Electronics on a small quadcopter need soft seats against motor vibration. One pad shape should serve three places, so three are needed a year.

- Two pads hold a 75 g autopilot, 52.4 × 103.4 mm, on a flat deck. They sit 32 mm either side of its middle along its length, and nothing else holds it. A hard landing reaches about 16 g.
- One pad lies under a circuit board 36 mm square and holds a 0.5 mm insulating sheet against it. The board's underside is 3 mm above a metal lid, and 1 mm of air must remain over the lid.
- The board has 3.2 mm holes on a 30.5 mm square. Cable ties pass through them and round the board's corners.

The space under the circuit board fixes the thickness: 3 mm less 0.5 for the sheet and 1 of air leaves 1.5 mm. I use damping foam with adhesive on both faces, since the pads are all that holds the autopilot, and cut it on the laser.

The outline follows the board, 36 mm square. A tie hole reaches 4.35 mm in from the board's edges, so I notch each corner by 5.5 mm, which keeps the ties off the foam. All four corners are notched, so the pad fits any way round.

About 1,180 mm² remains. Under the autopilot, two pads share 0.075 × 9.81 × 16 = 12 N in a hard landing, only 0.005 MPa, so the same shape serves there too.

The model, in build123d:

```python
"""Foam pad."""

from build123d import *

FOAM, FOAM_NOTCH, FOAM_T = 36, 5.5, 1.5
thickness = FOAM_T

with BuildPart() as pad:
    with BuildSketch():
        Rectangle(FOAM, FOAM)
        with GridLocations(FOAM, FOAM, 2, 2):  # room for the board's ties
            RectangleRounded(2 * FOAM_NOTCH, 2 * FOAM_NOTCH, 2, mode=Mode.SUBTRACT)
    extrude(amount=thickness)

result = pad.part
```
